Each rear corner of a welded equipment cabinet stands on an M12 levelling foot, which is wound up and down from above. Design the piece that the foot turns in and that ties the corner together.

Take the foot's axis as datum, with x towards the cabinet's outer side and y towards its middle. The corner post has two flanges, whose inner faces lie at x = +20.3 and x = -41.3; both run from the post's face at y = -61 to y = -16. From there on, a side beam's web continues the outer flange's inner face. A closed liner in the post ends at y = -34, and a deck's vertical face stands at y = +34. All are 1.5 to 2.7 mm mild steel.

On an uneven floor one foot may carry 8.7 kN. The frame must also not sway sideways at this corner. Indoor use; 600 a year.

The piece has two jobs: a thread for 8.7 kN, and a stiff tie between post, beam and deck. One thick plate does both. I make it of S235, 12.7 mm thick, laser-cut and tapped, then welded in and coated with the frame, its thread plugged to keep the coating out.

It measures 61.2 × 68.1 mm. It touches the outer flange, the liner and the deck, and leaves 0.5 mm at the inner flange so that it drops into a folded post. Welds to both flanges, the beam and the deck let it pass on sideways load.

The thickness gives seven turns of M12. Half the thread's cylinder in shear sees 8,700 / (0.5 × π × 10.9 × 12.7) = 40 MPa. Taken as a beam between the two flanges, the plate bends with 8,700 × 20.3 × 40.8 / 61.2 = 118 N·m. Across the hole that is about 78 MPa, well below yield.

CAD program (FreeCAD, mm):

```python
"""Foot plate. Welded to both flanges of its post, to the base beam and to the deck, so that the frame does not sway sideways."""

import FreeCAD as App
import Part
from FreeCAD import Vector

FRAME_T = 2.66
LINER_T = 1.52
POST_W = 67
GROOVE_D = 25.4
DECK_Y = 95
FOOT_IN = 23
FOOT_PLATE_T = 12.7
FOOT_PLATE_PLAY = 0.5
LINER_Y = GROOVE_D + LINER_T

x_min = FOOT_IN - POST_W + FRAME_T + FOOT_PLATE_PLAY
x_max = FOOT_IN - FRAME_T
width = DECK_Y - LINER_Y

plate = Part.makeBox(x_max - x_min, width, FOOT_PLATE_T, Vector(x_min, -width / 2, 0))
hole = Part.makeCylinder(6, FOOT_PLATE_T + 2, Vector(0, 0, -1))
plate = plate.cut(hole)

result = plate
Part.show(result)
```
